- One pin does two jobs in a cryopump's drive: it carries the bearing that moves the displacers, and its tip turns the gas valve.
- Datum: the crank's face, on the pin's axis, 12.5 mm from the shaft's axis.
- Crank: 8 mm hole, 28 mm deep.
- Bearing: 608, 8 × 22 × 7 mm, centred 7 mm from the datum; it must not wander along the pin.
- Valve disc: face 15 mm from the datum, with a radial slot 8.2 mm wide and 7 mm deep.
- Load: 210 N across the pin in all, 72 rpm, dry helium.
- Yearly need: 300.

All three seats on this pin are 8 mm nominal, so it can be turned from one bar of 42CrMo4 and ground to two diameters.

The shank is 8.03 mm and goes 14 mm into the crank as a press fit. An 11 mm collar, 3.5 mm long, stops the bearing; it touches only the inner ring. The journal is 8.005 mm, a light press in the bearing. A groove at 10.5 mm takes a 0.8 mm circlip on the other side, so the bearing stays centred at 7 mm.

The journal runs on to 21 mm. That puts 6 mm of it in the valve's slot, 1 mm short of the floor, with 0.2 mm of play across.

Even if all 210 N acted at the very tip, 21 mm out, bending at the crank's face would be 210 × 21 / 51 = 86 MPa, light for this steel.

CAD program (build123d, mm):

```python
"""Crank pin."""

from build123d import *

EDGE = 0.4
K5 = 0.005
ROLLER_BORE = 8
ROLLER_W = 7
CRANK_X = 7
PIN_SHANK, PIN_SEAT, PIN_COLLAR, PIN_JOURNAL, PIN_REACH = ROLLER_BORE + 0.03, 14, 11, ROLLER_BORE + K5, 21
PIN_CLIP, PIN_GROOVE, PIN_SLOT = CRANK_X + ROLLER_W / 2, 7.6, 0.9  # DIN 471
CENTRE = [(0, 0)]


def disc(d, z0, z1, at=CENTRE, mode=Mode.ADD):
    with Locations(*[(x, y, (z0 + z1) / 2) for x, y in at]):
        Cylinder(d / 2, abs(z1 - z0), mode=mode)


def revolved(*outline, mode=Mode.ADD):
    """An outline of (diameter, z) turned about z."""
    with BuildSketch(Plane.XZ) as half:
        Polygon(*[(d / 2, z) for d, z in outline], align=None)
    revolve(half.sketch, Axis.Z, mode=mode)


def groove(root, d, z0, z1):
    revolved((root, z0), (d + 1, z0), (d + 1, z1), (root, z1), mode=Mode.SUBTRACT)


def rim(d, *heights):
    return [e for e in edges().filter_by(GeomType.CIRCLE)
            if abs(2 * e.radius - d) < 0.001 and any((e.arc_center - Vector(0, 0, z)).length < 0.001 for z in heights)]


with BuildPart() as pin:
    disc(PIN_SHANK, -PIN_SEAT, 0)
    disc(PIN_COLLAR, 0, PIN_CLIP - ROLLER_W)
    disc(PIN_JOURNAL, 0, PIN_REACH)
    chamfer(rim(PIN_SHANK, -PIN_SEAT) + rim(PIN_JOURNAL, PIN_REACH), EDGE)
    groove(PIN_GROOVE, ROLLER_BORE, PIN_CLIP, PIN_CLIP + PIN_SLOT)

result = pin.part
```
